A sprung lid needs a latch that one gloved finger pushes in. Datum: foot of the latch's front face, y to the rear, z up.

The lid's catch is a plate from y -1.1 to -3.1 with a window 10.4 wide, z 4.1 to 7.3. When the lid is shut, the plate's lower edge is at z 2.5, above the tab. It comes down from above and must push the latch aside, then be held. The lid lifts with less than 1 N.

The latch slides along y in a pocket 21.2 wide, from y 1 to 7.8, with floor and ceiling at z -0.1 and 1.9. Above that, the opening is 16.4 wide. The latch fills this notch in the deck up to about z 12; the deck's edge behind its top is at y 5.7. The shut lid covers it: at the latch's sides, the lid's inside slopes from y -0.6 at z 8.4 to y 0.5 at z 11.9. A spring (6 outside, 5 inside, 1.1 N/mm, 8 long when free) bears on the wall at y 7.8, centred on z 3.1.

Allow 2.5 mm of travel and a push of 7 N at most. The finger must reach it in front of a collar at y -3.1. It's wiped with ethanol. 3,000 a year.

Acetal slides without grease and springs back from small knocks, so the latch is one acetal moulding with tab, tooth and runners.

The tooth is 2.85 mm long and reaches about 1.7 mm over the window's sill. Its underside slopes only 1°, so the lid's lift can't push it back. Its top is a steep ramp, which the closing catch drives rearwards.

The runners are 4.3 mm long in a 6.8 mm pocket: the end walls stop them after 2.5 mm, comfortably more than the overlap. They are 1.8 mm thick, with 0.1 mm of play above and below.

The spring is fitted at 6 mm on a short tapered peg. It pushes with 2.2 N at rest and 1.1 x 4.5 = 4.95 N at full travel, which leaves room for friction under 7 N. The tab is 2 mm thick and reaches 10.4 mm forward, 7 mm clear of the collar at rest and nearly 5 mm when pushed right in.

The part in build123d (millimetres):

```python
"""Latch."""

from build123d import *

FLANGE_Z = 57.5
EYE_Z = (59.7, 62.9)
LATCH_AT = Vector(0, -62.4, 55.6)
LATCH_W, LATCH_H, LATCH_T, LATCH_KNEE, LATCH_LEAN = 15.8, 11.9, 1.8, 7.8, 1.1
TAB_L, TAB_T = 10.4, 2
LATCH_TRAVEL, SLIDE_PLAY = 2.5, 0.1
TOOTH_W, TOOTH_L, TOOTH_H, TOOTH_Z = 8.2, 2.85, 3.6, EYE_Z[0] + 0.15 - LATCH_AT.Z
SPRING_Z = 3.1
SPRING_L = 6
RUNNER_X, RUNNER_Y, RUNNER_T = (5, 10.4), (1, LATCH_T + SPRING_L - LATCH_TRAVEL), FLANGE_Z - SLIDE_PLAY - LATCH_AT.Z
UP = (Align.CENTER, Align.CENTER, Align.MIN)


def rounded(corners):
    """A face from corners (x, y, radius)."""
    with BuildSketch() as face:
        with BuildLine():
            FilletPolyline([c[:2] for c in corners], radius=[c[2] for c in corners], close=True)
        make_face()
    return face.sketch


def turned(*profile):
    """A body of revolution about z from points (r, z)."""
    with BuildPart() as body:
        with BuildSketch(Plane.XZ):
            Polygon(*profile, align=None)
        revolve(axis=Axis.Z)
    return body.part


half = LATCH_W / 2
with BuildPart() as latch:
    with BuildSketch(Plane.YZ):
        add(rounded([(LATCH_T, 0, 0), (LATCH_T, LATCH_KNEE, 0), (LATCH_T + LATCH_LEAN, LATCH_H, 0), (LATCH_LEAN, LATCH_H - 0.05, 0.9), (0, LATCH_KNEE, 0),
                     (0, TAB_T, 0), (-TAB_L - 1, TAB_T - 0.12, 0), (-TAB_L - 1, 0.12, 0)]))
    extrude(amount=LATCH_W, both=True)
    with BuildSketch():
        add(rounded([(-half, 4, 0), (0.25 - half, -TAB_L, 4), (half - 0.25, -TAB_L, 4), (half, 4, 0)]))
    extrude(amount=20, both=True, mode=Mode.INTERSECT)
    fillet([e for e in latch.edges() if e.center().Y < -2.5 and e.length > 3 and e.center().Z > TAB_T / 2], 0.6)
    with BuildSketch(Plane.YZ):  # the tooth: flat below, a ramp above
        add(rounded([(0, TOOTH_Z, 0), (0, TOOTH_Z + TOOTH_H, 0), (-TOOTH_L, TOOTH_Z + 0.5, 0.25), (-TOOTH_L, TOOTH_Z + 0.05, 0.25)]))
    extrude(amount=TOOTH_W / 2, both=True)
    for side in (-1, 1):
        with Locations((side * sum(RUNNER_X) / 2, sum(RUNNER_Y) / 2)):
            Box(RUNNER_X[1] - RUNNER_X[0], RUNNER_Y[1] - RUNNER_Y[0], RUNNER_T, align=UP)
    with Locations(Location((0, LATCH_T, SPRING_Z), (-90, 0, 0))):
        add(turned((1.2, 0), (2.3, 0), (2.1, 2.5), (1.3, 2.5)))  # peg for the spring

result = latch.part
```
